A coil spring lifts the diaphragm of our aspirator's vacuum regulator by way of a stem. This part passes the spring's force to the nut on that stem.

Datum is the spring's upper end. The spring is 14 mm outside and 11.8 mm inside, has closed ends and pushes with 17 N at most. It must stay centred. The stem, 4 mm thick with an M4 thread, runs up through the middle and ends 9.8 mm above the datum. The nut is 5 mm high and 7 mm across flats, needs its full height of thread, and is turned under load to set the spring.

A guide tube ends 6 mm below the datum. In use and setting together, the part comes down by 4 mm, and the tube must not stop it sooner. The cap round it is 24 mm inside. It is dry there, at room temperature. Make it for 3,000 products a year, one in each.

The plate has to centre the spring, let the nut turn and stay off the guide. It is injection moulded in acetal, which slides well under a turning steel nut, in a plain two-plate mould.

The flange is 17 mm across, 1.5 mm wider than the spring all round, and clears the cap by 3.5 mm. A hub of 11 mm reaches 2 mm down into the spring, with 0.4 mm clearance all round. It can't be longer: 6 mm to the guide less 4 mm of movement leaves exactly 2 mm.

The flange is 2 mm thick. The spring bears about 1 mm outside the hub, so the bending stress at the hub's edge is 17 × 1/(34.6 × 2²/6) = 0.7 MPa, very little. With the nut on top, 2.8 mm of stem still stands out.

The bore is 4.3 mm and slides freely over the M4 thread.

CAD program (OpenSCAD, mm):

```openscad
// Spring plate.

$fn = 96;

plate_d = 17;
plate_t = 2;

// Outline as (radius, height), revolved about Z
rotate_extrude()
    polygon([
        [2.15, -plate_t],
        [5.4, -plate_t],
        [5.5, 0],
        [plate_d / 2, 0],
        [plate_d / 2 - 0.05, plate_t],
        [2.15, plate_t]
    ]);
```
